A folding drone arm is locked by hand with this piece. Closed, it must hold the joint's two faces together against 136 N m of bending. Opened, it must slide back along the arm, clear of the hinge.

Distances from the end of the arm's stub:

- 2 to 5 mm: greased O-ring, 1.5 mm cord on a 49.5 mm groove, to be squeezed 0.2 mm
- 5 to 17 mm: external M52 x 2 thread on the fixed half
- up to 62 mm: barrel, 49.8 mm diameter, with the joint faces at 41 mm
- 62 to 64.4 mm: 45 degree cone on the moving half, down to 45 mm
- beyond: 45 mm tail, then a 40 mm tube
- 70.2 mm: near side of a sprung button that must stop the closed piece from running back

There is room for 64 mm diameter around the axis. Wet gloves, grit, chemicals. 1,800 a year.

The piece works as a union nut: it screws on the fixed half, and an inner 45 degree seat pulls the cone, and so the faces, together.

It is cut from a fluted 6061-T6 extrusion, so the grip for wet gloves comes with the bar. The ends, bore and thread are then turned and the piece anodised. Twelve flutes run between 60 and 56 mm diameter.

The bore follows the joint. The mouth is 52.1 mm, which squeezes the O-ring 0.2 mm. Then come 12 mm of M52 x 2 thread, a relief, a 49.9 mm bore over the barrel, and a 45.2 mm lip that slides on the tail.

The thinnest ring between thread and lip is at the relief, 52 mm inside and 55.6 mm at the middle of the flutes. If it carried all 136 N m, its 3,940 mm³ would see 35 MPa. The length of 69 mm, starting 1 mm from the stub, ends 0.2 mm short of the button.

The model, in build123d:

```python
"""Lock sleeve. Its origin is on the axis at the mouth, 1 mm from the stub's end; x runs out along the arm."""

import math
from build123d import *

def sin(a): return math.sin(math.radians(a))


def cos(a): return math.cos(math.radians(a))


JOINT_D = 49.8
JOINT_FACE = 41
LOCK_THREAD = 52
LOCK_FROM = 5
LOCK_TO = 17
SEAL_CORD = 1.5
SEAL_ROOT = 49.5
SEAL_SQUEEZE = 0.2
SOCKET_SHOULDER = 21
SOCKET_TAIL = 45
SLEEVE_D = 60
SLEEVE_START = 1
SLEEVE_LENGTH = 69
SLEEVE_BORE, SLEEVE_LIP, SLEEVE_MOUTH = JOINT_D + 0.1, SOCKET_TAIL + 0.2, SEAL_ROOT + 2 * (SEAL_CORD - SEAL_SQUEEZE)
SLEEVE_THREAD, SLEEVE_RELIEF, SLEEVE_CONE = (LOCK_FROM, LOCK_TO), 4, JOINT_FACE + SOCKET_SHOULDER - SLEEVE_START
FLUTES, FLUTE_D, SLEEVE_NOSE, SLEEVE_NOSE_D = 12, 56, 12, 52


def polygon(points, plane=Plane.XY, r=0):
    if sum(a[0] * b[1] - a[1] * b[0] for a, b in zip(points, [*points[1:], points[0]])) < 0:
        points = points[::-1]
    with BuildSketch(plane) as shape:
        Polygon(*points, align=None)
        if r:
            fillet(shape.vertices(), r)
    return shape.sketch


def turned(profile, at=Plane.XY, mode=Mode.ADD):
    """Revolves (diameter, height) points about the plane's normal."""
    side = Plane(at.origin, at.x_dir, -at.y_dir)
    revolve(polygon([(d / 2, z) for d, z in profile], side), Axis(at.origin, at.z_dir), mode=mode)


def sleeve_outline():
    step = 360 / FLUTES
    return [(d / 2 * cos(k * step + a), d / 2 * sin(k * step + a)) for k in range(FLUTES) for d, a in ((FLUTE_D, -8), (SLEEVE_D, -4), (SLEEVE_D, 4), (FLUTE_D, 8))]


SLEEVE_OUTSIDE = [(FLUTE_D - 0.5, 0), (SLEEVE_D + 1, 4), (SLEEVE_D + 1, SLEEVE_LENGTH - SLEEVE_NOSE), (SLEEVE_NOSE_D, SLEEVE_LENGTH)]
SLEEVE_ENTRY = [(SLEEVE_MOUTH + 0.8, 0), (SLEEVE_MOUTH, 1), (SLEEVE_MOUTH, SLEEVE_THREAD[0])]
SLEEVE_SEAT = [(SLEEVE_BORE, SLEEVE_CONE - (SLEEVE_BORE - JOINT_D) / 2), (SLEEVE_LIP, SLEEVE_CONE + (JOINT_D - SLEEVE_LIP) / 2), (SLEEVE_LIP, SLEEVE_LENGTH)]

relief = SLEEVE_THREAD[1] + SLEEVE_RELIEF
bore = [*SLEEVE_ENTRY, (LOCK_THREAD, SLEEVE_THREAD[0]), (LOCK_THREAD, relief), (SLEEVE_BORE, relief), *SLEEVE_SEAT]
with BuildPart() as piece:
    extrude(polygon(sleeve_outline(), Plane.YZ), SLEEVE_LENGTH)
    turned([*SLEEVE_OUTSIDE, *bore[::-1]], Plane.YZ, Mode.INTERSECT)

result = piece.part
```
